A plant rack's shelf is lowered by hand until its end rod rests on this part, which is fixed to the front leg. It carries that corner and keeps the hinged side frame from swinging in or out.

Datum: the end rod's axis when lowered, level and running front to back.
- End rod: 5 mm diameter.
- Leg: upright 10 mm tube, axis 12 mm outboard of the datum.
- Load: 50 N down, from a pot in the corner.
- The side may stand several millimetres too wide when the shelf comes down; the part must guide it home.
- Lifting the rod 20 mm must free the side.
- Folded, the side brings this part against a 5 mm rod at datum height, whose near face is 20 mm from the leg's axis plane. It may rest there if the side is within 1° of flat. The part sits 208 mm from the hinge axis.
- Outdoors, coated; 80,000 a year.

Carrying the rod and holding it both ways calls for a U. I bend it from 5 mm S235 wire at 6 mm centre-line radius, which leaves 7 mm inside: 1 mm of play on each side of the rod. The inside radius is only 0.7 of the wire's diameter, so the wire must be soft.

The outer limb is welded beside the leg. With 50 N acting 6 mm from that limb, stress is 50 × 6 / 12.3 = 24 MPa.

The inner limb rises 2 mm, then splays 40° away from the leg. Its end stands 11 mm inboard of the rod's axis, so a rod that lands on the slope slides into the U. Both ends have 1.5 mm chamfers. The tip's chamfer lies only 45 − 40 = 5° from level and is 2 mm wide, so a rod about 8 to 11 mm inboard of its seat can perch there, 14 mm too high; up to 7 mm it slides home. A perched shelf must be lifted and the side pushed in before a pot goes on. A lift of about 15 mm clears the tip.

Folded, the inner limb reaches 20.5 mm from the leg's plane and stops the side about 0.1° short of flat.

CAD program (CadQuery, mm):

```python
"""Shelf hook.

The origin is the centre of the outer limb's top end; +x points down and +y away from the leg.
The lowered end rod's axis runs along z through x = 7, y = 6.
"""

import math

import cadquery as cq

HOOK_D, HOOK_R = 5, 6
HOOK_TAIL, HOOK_FLANK = 6, 2
HOOK_SPLAY, HOOK_TIP = 40, 6
HOOK_CHAMFER = 1.5

splay = math.radians(HOOK_SPLAY)

# The path of the wire in the xy plane, from the origin along +x.
path = (
    cq.Workplane("XY")
    .hLine(HOOK_TAIL)
    .threePointArc((HOOK_TAIL + HOOK_R, HOOK_R), (HOOK_TAIL, 2 * HOOK_R))
    .hLine(-HOOK_FLANK)
    .tangentArcPoint((-HOOK_R * math.sin(splay), HOOK_R * (1 - math.cos(splay))))
    .polarLine(HOOK_TIP, 180 - HOOK_SPLAY)
    .wire()
)

stock = cq.Workplane("YZ").circle(HOOK_D / 2).sweep(path)

result = stock.faces("%PLANE").edges().chamfer(HOOK_CHAMFER)
```
